We need the lid that closes a small servo from below and clamps its case together. All sizes are in mm from the middle of the servo's base, z up, x toward the lead.

The middle case ends at z = 5.2, 22.8 x 12 outside. Its rebate is 0.65 deep, in the shape of a cross: 21.9 x 6.1 and 16.9 x 11.1. Four screws, 1.0 with heads 1.8 x 0.6, seat at z = 0.7 at (±10.15, ±4.75), and may not stand out below.

Inside, a circuit board 18.8 x 9.8, from x = -10.1 to 8.7, hangs on soldered terminals, underside z = 2.4, solder tails to 1.9. Its corners are cut off at 45°, by 2.2 at the motor's end and 0.6 at the lead's. The motor, 8 x 10 at x = -6.24, reaches down to z = 3.2, and its 3.4 rear bearing to 2.4. A crash must not shift it down by 0.5.

A flat lead of three 1.0 cores leaves at the +x end, just under the rim, and gets tugged. Service must be able to open the joint. The airframe leaves room down to z = -2. It is used outdoors, in dust; 200,000 a year.

A tray in injection-moulded PA6-GF30 does this in one piece, with a 0.8 mm floor and 1.0 mm walls, thinner beside the motor.

The corners are notched 0.7 mm high, so the 0.6 mm screw heads stay above the base. The floor steps up over the notches and keeps its 0.8 mm there. Four lips, 0.5 mm high with 0.1 mm of play, enter the rebate and make a stepped joint against dust.

A boss under the motor's bearing ends at z = 2.25. It is 0.15 mm clear, so the motor's length never strains the floor, yet it catches the motor well before 0.5 mm. Four ledges stand 0.15 mm below the board's edges and back it up when it is pushed.

The lead lies in a notch 3.1 mm wide. A 0.25 mm rib across it squeezes the cores to 0.75 mm against the middle case, which takes a tug off the solder. At the other end, a slit of 3.8 x 0.3 mm lets a blade pry the joint open. Through the wall, it would be a hole of that size for dust into the motor and board room. So it is only 0.5 mm deep: a blade gets under the full 0.45 mm of the middle case's rim, and the slit ends 0.05 mm short of the lip. The lip stays whole behind it, and dust finds only the joint's 0.1 mm of play.

The model, in CadQuery:

```python
"""Bottom cover."""

import cadquery as cq

CASE_L = 22.8
CASE_W = 12.0
CORNER_R = 0.8
EDGE_R = 0.3
LOWER_SEAM = 5.2
DRAFT = 0.5
WALL = 1.0
FLOOR_T = 0.8
INSIDE_R = 0.25
MOTOR_HOLLOW_D = 10.25
ROOM_L, ROOM_W = CASE_L - 2 * WALL, CASE_W - 2 * WALL
STEP_H = 0.5
LIP_T = 0.45
STEP_PLAY = 0.1
DECK_UNDER = 15.2
SLIT_Y, SLIT_W, SLIT_H, SLIT_DEPTH = 1.5, 3.8, 0.3, 0.5  # prying slit in the lower seam
SCREW_HEAD_D = 1.8
SCREW_X = 10.15
SCREW_Y = 4.75
SCREW_CLEAR_D = 1.2
POST = 1.35
POST_R = 1.1
NOTCH, NOTCH_H = 2.25, 0.7  # corner notches for the screw heads
SCREW_PLACES = [(i * SCREW_X, j * SCREW_Y) for i in (-1, 1) for j in (-1, 1)]
CENTRE_ALLOWANCE = 0.02
CENTRES = [distance + CENTRE_ALLOWANCE for distance in (5.6, 6.0, 6.0, 6.0)]
OUTPUT_X = CASE_L / 2 - 6.0
PIN_X = OUTPUT_X - CENTRES[3]
MOTOR_X = PIN_X - CENTRES[0]
MOTOR_FLATS = 8.0
MOTOR_L = 12.0
MOTOR_TAIL_H = 0.8
TAIL_BOSS_D, TAIL_BOSS_BORE, TAIL_GAP = 3.0, 1.6, 0.15  # boss in the cover that catches the motor if a crash shifts it
BOARD_W = 9.8
BOARD_T = 0.8
BOARD_Z = DECK_UNDER - MOTOR_L - BOARD_T
LEDGE_PITCH, LEDGE_L, LEDGE_REACH, LEDGE_GAP = 9.0, 1.0, 0.5, 0.15
WIRE_D = 1.0
GRIP_RIB_W, GRIP_RIB_H = 0.4, 0.25  # strain relief
UP = (True, True, False)


def level(z):
    return cq.Workplane("XY", origin=(0, 0, z))


def room(start_x, end_x):
    """The inside of the case between its walls and its four corner posts, from start_x to end_x."""
    outline = (
        cq.Sketch()
        .rarray(2 * (SCREW_X + POST), 2 * (SCREW_Y + POST), 2, 2)
        .rect(4 * POST, 4 * POST)
        .reset()
        .vertices()
        .fillet(POST_R)
    )
    posts = level(LOWER_SEAM).placeSketch(outline).extrude(-LOWER_SEAM, taper=-DRAFT)
    return (
        level(LOWER_SEAM)
        .center((start_x + end_x) / 2, 0)
        .rect(end_x - start_x, ROOM_W)
        .extrude(FLOOR_T - LOWER_SEAM, taper=DRAFT)
        .cut(posts)
    )


def motor_room():
    """The inside of the cover: a pocket hollowed round the motor, and a room with a rounded floor beyond it."""
    pocket_end = MOTOR_X + MOTOR_FLATS / 2
    depth = LOWER_SEAM - FLOOR_T
    between_ends = level(LOWER_SEAM).rect(ROOM_L, CASE_W).extrude(-depth, taper=DRAFT)
    hollow = (
        level(LOWER_SEAM)
        .center(MOTOR_X, 0)
        .circle(MOTOR_HOLLOW_D / 2)
        .extrude(-depth, taper=DRAFT)
        .intersect(between_ends)
    )
    pocket = room(-ROOM_L / 2, pocket_end + WALL / 2).union(hollow)
    beyond = room(pocket_end, ROOM_L / 2).faces("<Z").edges().fillet(INSIDE_R)
    return pocket.union(beyond)


case_outline = cq.Sketch().rect(CASE_L, CASE_W).vertices().fillet(CORNER_R)
cover = (
    level(LOWER_SEAM)
    .placeSketch(case_outline)
    .extrude(-LOWER_SEAM, taper=DRAFT)
    .faces("<Z")
    .edges()
    .fillet(EDGE_R / 2)
    .cut(motor_room())
)

# The floor steps up over the corner notches and keeps its thickness there
floor_steps = (
    level(FLOOR_T)
    .rarray(CASE_L, CASE_W, 2, 2)
    .rect(2 * (NOTCH + FLOOR_T), 2 * (NOTCH + FLOOR_T))
    .extrude(NOTCH_H)
    .edges("|Z")
    .fillet(SCREW_HEAD_D / 2 + FLOOR_T)
    .intersect(level(FLOOR_T).box(ROOM_L + WALL, ROOM_W + WALL, NOTCH_H, centered=UP))
)
cover = cover.union(floor_steps)

# This boss stands clear of the motor's rear bearing, and catches the motor before a crash shifts it by 0.5
tail_boss = (
    level(FLOOR_T)
    .center(MOTOR_X, 0)
    .circle(TAIL_BOSS_D / 2)
    .circle(TAIL_BOSS_BORE / 2)
    .extrude(DECK_UNDER - MOTOR_L - MOTOR_TAIL_H - TAIL_GAP - FLOOR_T)
)
cover = cover.union(tail_boss)

# Lips that enter the middle case
lip_outline = (
    cq.Sketch()
    .rect(2 * (SCREW_X - POST - LIP_T), ROOM_W + 2 * LIP_T)
    .push([(MOTOR_X, 0)])
    .circle(MOTOR_HOLLOW_D / 2, mode="s")
    .reset()
    .rect(ROOM_L + 2 * LIP_T, 2 * (SCREW_Y - POST - LIP_T))
    .rect(ROOM_L, ROOM_W, mode="s")
)
cover = cover.union(level(LOWER_SEAM).placeSketch(lip_outline).extrude(STEP_H))

# Ledges that back up the board, which hangs on the soldered terminals
ledges = (
    level(FLOOR_T)
    .rarray(LEDGE_PITCH, BOARD_W, 2, 2)
    .rect(LEDGE_L, 2 * LEDGE_REACH)
    .extrude(BOARD_Z - LEDGE_GAP - FLOOR_T)
)
cover = cover.union(ledges)

# Notch for the lead, with a rib that squeezes it against the rim of the middle case
lead_notch = (
    level(LOWER_SEAM - WIRE_D)
    .center(CASE_L / 2, 0)
    .box(3 * WALL, 3 * WIRE_D + STEP_PLAY, WIRE_D + STEP_H, centered=UP)
)
grip_rib = (
    level(LOWER_SEAM - WIRE_D)
    .center(ROOM_L / 2 + LIP_T + STEP_PLAY + GRIP_RIB_W / 2, 0)
    .box(GRIP_RIB_W, 4 * WIRE_D, GRIP_RIB_H, centered=UP)
)
cover = cover.cut(lead_notch).union(grip_rib)

# The prying slit reaches under the middle case's rim and stops short of the lip, which keeps dust out
slit = (
    level(LOWER_SEAM - SLIT_H)
    .center(-CASE_L / 2, SLIT_Y)
    .box(2 * SLIT_DEPTH, SLIT_W, SLIT_H, centered=UP)
)
cover = cover.cut(slit)

notches = (
    level(0)
    .rarray(CASE_L, CASE_W, 2, 2)
    .rect(2 * NOTCH, 2 * NOTCH)
    .extrude(NOTCH_H)
    .edges("|Z")
    .fillet(SCREW_HEAD_D / 2)
)
screw_holes = (
    level(LOWER_SEAM)
    .pushPoints(SCREW_PLACES)
    .circle(SCREW_CLEAR_D / 2)
    .extrude(NOTCH_H - LOWER_SEAM, taper=DRAFT)
)
cover = cover.cut(notches).cut(screw_holes)

result = cover
```
